Please design the top of a small outrunner motor's rotor. It joins shaft, magnet ring and propeller. Heights are in mm from the motor's foot.

- **Shaft:** 3.024 diameter from 12.5 to 15.7, then 2.99 up to 18.5. A collar below it ends at 12.5.
- **Steel ring:** 22 outside, 19.9 bore, top at 13.8.
- **Magnets:** twelve 21° arcs inside the ring, tops at 12. They need even spacing.
- **Fixed winding:** reaches 13.3, between 5 and 7.5 from the axis. Its core is 17 across, top at 12.
- **Propeller:** seats at 16.5; hub 12 across and 6 high, bore 5.05 with a 0.4 chamfer. A right-hand M5 lock nut, 5.8 high, holds it.

It runs at 38,000 rpm with 4.4 N of thrust and up to 0.053 N m. Cooling air must reach the winding from above. This version turns anticlockwise; we need 10,000 a year.

One piece from ring to propeller keeps everything on one axis, so I turn the bell and its stud together from 7075-T6 aluminium and mill the openings.

The stud is 5 mm across and 13 mm long. Hub and nut use 11.8 mm, which leaves 1.2 mm, one and a half pitches, standing out of the nut. The blind shaft bore ends 4.1 mm up the stud, below the nut, so the threaded part is solid. A 0.3 mm root radius fits under the propeller's chamfer.

A 19.86 mm spigot enters the steel ring for 1.8 mm, with room for adhesive. Below it, twelve short teeth leave 21.4° pockets that space the magnets.

Five pairs of spokes, each 1.1 mm wide, join rim to hub and leave the rest open to air. Their flat underside at 13.8 mm clears the winding by 0.5 mm, and they deepen toward the hub.

The part in build123d (millimetres):

```python
"""Bell. The spoked top of the rotor, in one piece with the propeller stud."""

import math
from build123d import *

WINDOW_R = 0.8
BEARING_BORE = 3
LEAD_IN = 0.3
STATOR_H = 7
STATOR_Z = 5
STATOR_TOP = STATOR_Z + STATOR_H
POLES = 12
MAGNET_ARC = 21
GLUE = 0.04
BELL_D = 22
RING_BORE = 19.9
RIM_Z = 13.8
RIM_TOP = 14.4
RIM_BORE = 18
SPIGOT_D, COMB_H, POCKET_ARC = RING_BORE - GLUE, 1.2, MAGNET_ARC + 0.4  # bonded into the flux ring before balancing; its teeth space the magnets
COMB_Z = STATOR_TOP - COMB_H
SPOKE_PAIRS, SPOKE_W, SPOKE_PITCH, SPOKE_Z, SPOKE_KNEE = 5, 1.1, 4.2, 13.8, (8.2, 15.6)
SEAT_D = 9
SEAT_Z = 16.5
STUD_D = 5
STUD_L = 13
DIMPLE_D = 1.6
STUD_ROOT_R, STUD_END, STUD_TOP = 0.3, 0.4, SEAT_Z + STUD_L
HUB_D = 8
COLLAR_T = 0.5
SHAFT_TOP = 18.5
HUB_Z = STATOR_TOP + COLLAR_T


def polar(radius, angle):
    return radius * math.cos(math.radians(angle)), radius * math.sin(math.radians(angle))


def turned(profile):
    """A half section (radius, z) to be revolved about z."""
    with BuildSketch(Plane.XZ) as half:
        Polygon(*profile, align=None)
    return half.sketch


def bell_windows():
    """The openings between the spokes: a slot inside each pair, a triangle between two pairs."""
    with BuildSketch() as openings:
        Circle(RIM_BORE / 2)
        Circle(SEAT_D / 2, mode=Mode.SUBTRACT)
        with PolarLocations(0, SPOKE_PAIRS):
            with Locations((BELL_D / 4 + 1.5, SPOKE_PITCH / 2), (BELL_D / 4 + 1.5, -SPOKE_PITCH / 2)):
                Rectangle(BELL_D / 2 - 3, SPOKE_W, mode=Mode.SUBTRACT)
        fillet(openings.vertices(), WINDOW_R)
    return openings.sketch


def magnet_pockets():
    """The gaps between the teeth of the bell's spigot."""
    with BuildSketch() as pockets:
        with PolarLocations(0, POLES):
            Polygon(*[polar(radius, side * POCKET_ARC / 2) for radius, side in ((7, -1), (12.5, -1), (12.5, 1), (7, 1))], align=None)
    return pockets.sketch


r, stud, hole, spigot, lead = BELL_D / 2, STUD_D / 2, BEARING_BORE / 2, SPIGOT_D / 2, LEAD_IN
with BuildPart() as bell:
    revolve(turned([(0, SHAFT_TOP + 2.1), (hole - 0.1, SHAFT_TOP + 1.3), (hole - 0.1, SHAFT_TOP + 0.4), (hole, SHAFT_TOP + 0.4),
                    (hole, HUB_Z + lead), (hole + lead, HUB_Z), (HUB_D / 2, HUB_Z),
                    (HUB_D / 2, SPOKE_Z), (RIM_BORE / 2, SPOKE_Z), (RIM_BORE / 2, COMB_Z), (spigot - lead, COMB_Z),
                    (spigot, COMB_Z + lead), (spigot, RIM_Z), (r, RIM_Z), (r, RIM_TOP - 0.3), (r - 0.3, RIM_TOP),
                    (RIM_BORE / 2 + 0.3, RIM_TOP), SPOKE_KNEE, (SEAT_D / 2, SEAT_Z), (stud, SEAT_Z), (stud, STUD_TOP - STUD_END),
                    (stud - STUD_END, STUD_TOP), (DIMPLE_D / 2, STUD_TOP), (0, STUD_TOP - 0.3 * DIMPLE_D)]), Axis.Z)
    fillet(bell.edges().filter_by_position(Axis.Z, SEAT_Z, SEAT_Z).sort_by(SortBy.LENGTH)[0], STUD_ROOT_R)
    extrude(bell_windows(), amount=SEAT_Z + 1, mode=Mode.SUBTRACT)
    extrude(magnet_pockets(), amount=STATOR_TOP, mode=Mode.SUBTRACT)

result = bell.part
```
